On the rear axle of a light electric truck, a cross rod stops the axle from moving sideways. Its eye sits in a welded fork that is open underneath. This piece closes the fork from below and ties it to a bracket plate beside it.

Datum: the eye's centre. x points along the rod, away from the bracket plate; y points aft; z is up.

- The fork's two cheeks are 6 mm thick, with outer faces at y = ±26.25 and lower edges at z = −21. They hang from the fork's roof, an 8 mm plate with its underside at z = 34.
- The bracket plate's face stands at x = −73.75. Just under the cheeks it reaches from y = 20 to y = 79.
- The eye is 32 mm across. The rod is fitted from below with its eye 22 mm out along x, then slid home.
- Rod force: 3 kN either way, when the tyres slide sideways.
- Spray and grit from the road.
- 40 a year.

A flat plate does this job, so it is laser-cut from 6 mm S235 and welded in with its neighbours before coating.

It reaches from the bracket plate to the eye's centre line and stops there. With the rod 22 mm out, the eye's edge is at x = 6 and passes the plate on its way up. A plate more than 6 mm longer would block it.

At the eye the plate is 64.5 mm wide, 6 mm more than the cheeks on each side, which gives a ledge for fillet welds. Toward the bracket plate its rear edge slopes out to y = 70, because that plate only begins at y = 20. This gives 50 mm of weld.

If the plate took the whole 3 kN in its own plane, 45 mm off the weld's middle, the root would see 10 + 54 = 64 N/mm². The eye also lies 24 mm above the plate's middle. Alone, the plate could not bear that tilt, which would add 3000 × 24 / 300 = 240 N/mm²; the cheeks must carry it up to the fork's roof, so they are welded to both. The rear corner at the eye is rounded to 20 mm.

The part in build123d (millimetres):

```python
"""Panhard gusset."""

from functools import cache
from build123d import *

WHEELBASE = 1570
RAIL_X = 180
OUTRIGGER_Y = (400, 1200)
LUG_T, LUG_R, LUG_PLAY = 6, 20, 0.5  # thickness, corner radius, and a welded fork's play, which its bolt takes up on the sleeve
BUSH_W = 40
LINK_X = 245
LINK_Y = -45
LINK_L = WHEELBASE + LINK_Y - OUTRIGGER_Y[1]
PANHARD_Y = -118
AXLE_PAD_W = 96
UP = (0, 0, 1)


def plate(outline, t, holes=(), rounded=()):
    """A flat piece on z = 0, from its corners; holes are (x, y, diameter), rounded corners (x, y, radius)."""
    with BuildPart() as piece:
        with BuildSketch() as flat:
            Polygon(*outline, align=None)
            for x, y, r in rounded:
                fillet(flat.vertices().sort_by_distance((x, y))[0], r)
        extrude(amount=t, dir=UP)
        for x, y, d in holes:
            with Locations((x, y)):
                Hole(d / 2, 2 * t)
    return piece.part


FORK_OUT = (BUSH_W + LUG_PLAY) / 2 + LUG_T  # from a fork's middle to its outer faces
PANHARD_END_X = RAIL_X - LINK_L
PAD_EDGE = AXLE_PAD_W / 2
PANHARD_FORK_L, PANHARD_FORK_HALF = PANHARD_END_X + LINK_X - FORK_OUT, FORK_OUT + 6  # from the rod's eye to the bracket plate, and to this plate's edges beside the eye


@cache
def make_panhard_gusset():
    """Closes the fork from below, and ties it to the bracket plate. The origin lies on this plate's underside, 27 mm under the eye's centre."""
    half = PANHARD_FORK_HALF
    corners = [(-PANHARD_FORK_L, -half), (0, -half), (0, half), (-PANHARD_FORK_L, -PAD_EDGE - PANHARD_Y)]
    return plate(corners, LUG_T, rounded=[(*corners[2], LUG_R)])


result = make_panhard_gusset()
```
